This piece is the first one on the output of a robot's roll servo, and the rest of the hand is clamped to it.

Use the roll axis as datum, x across and y up. The servo horn is 22 mm in diameter with four M2 threads on a 16 mm circle, at 0°, 90°, 180° and 270°. Its centre should stay reachable. The hand's other plates lie on the front face and are held by four M2 screws at (±17.5, −1) and (±10, −15.5), with nuts on the rear face. Behind that face there are 3.2 mm to the servo's fixed cover; nut and screw end take 2.2 mm. The plate next to the front face is 3 mm thick and has a 21 mm bore on the roll axis, which takes the heads of the horn screws.

Roll torque at stall is 1.5 N m, and the payload bends the joint with about 0.35 N m. Make 500 a year for dry rooms.

Two screw patterns have to be joined in one plane, so a 3 mm black ABS plate is enough, cut by laser. At stall each horn screw pushes sideways with 1.5 / (4 × 0.008) = 47 N. On 2 × 3 mm of ABS that is 8 MPa.

The outline follows the clamp screws: 42 mm wide at the upper pair, narrowing to 27 mm at the bottom, with at least 2.3 mm of material outside any hole. The top ends at y = 12, just beyond the horn's rim, with its corners cut at 45°.

The rear face is flat. The nuts sit outside the horn, since even the nearest is 17.5 mm from the axis, and they turn past the servo's cover with 1 mm to spare. A 6 mm hole in the centre keeps the horn's centre reachable. The screw holes are 2.4 mm.

CAD program (CadQuery, mm):

```python
"""Roll plate."""

import math
import cadquery as cq

THIN_PLATE = 3
CLEAR = {2: 2.4, 2.5: 2.9, 3: 3.4}  # clearance holes, ISO 273 medium
SMALL_CIRCLE = 16  # Dynamixel AX-12A
ROLL_HALF, ROLL_FOOT, ROLL_LOW, ROLL_WAIST, ROLL_SHOULDER, ROLL_TOP = 21, 13.5, -19.5, -4, 8.5, 12
ROLL_SCREWS = [(-17.5, -1), (17.5, -1), (-10, -15.5), (10, -15.5)]
HORN_ACCESS = 6


def polar(radius, angle):
    return radius * math.cos(math.radians(angle)), radius * math.sin(math.radians(angle))


def circle_of(radius, count, start=0):
    return [polar(radius, start + k * 360 / count) for k in range(count)]


def both_sides(half):
    """A closed outline from its right half, listed from the bottom up."""
    return [*half, *((-x, y) for x, y in reversed(half))]


SMALL_HORN_HOLES = circle_of(SMALL_CIRCLE / 2, 4)  # AX-12A horn: on the case's axes at the middle of its 300 degrees


def roll_outline(top):
    """The outline of the three plates on the roll horn; its flanks slope in at 45 degrees, up to `top`."""
    return [(ROLL_FOOT, ROLL_LOW), (ROLL_HALF, ROLL_WAIST), (ROLL_HALF, ROLL_SHOULDER), (ROLL_HALF - (top - ROLL_SHOULDER), top)]


plate = (
    cq.Workplane("XY")
    .polyline(both_sides(roll_outline(ROLL_TOP)))
    .close()
    .extrude(THIN_PLATE)
    .faces(">Z")
    .workplane(origin=(0, 0, 0))
    .pushPoints([(0, 0)])
    .hole(HORN_ACCESS)
    .pushPoints(SMALL_HORN_HOLES + ROLL_SCREWS)
    .hole(CLEAR[2])
)

result = plate
```
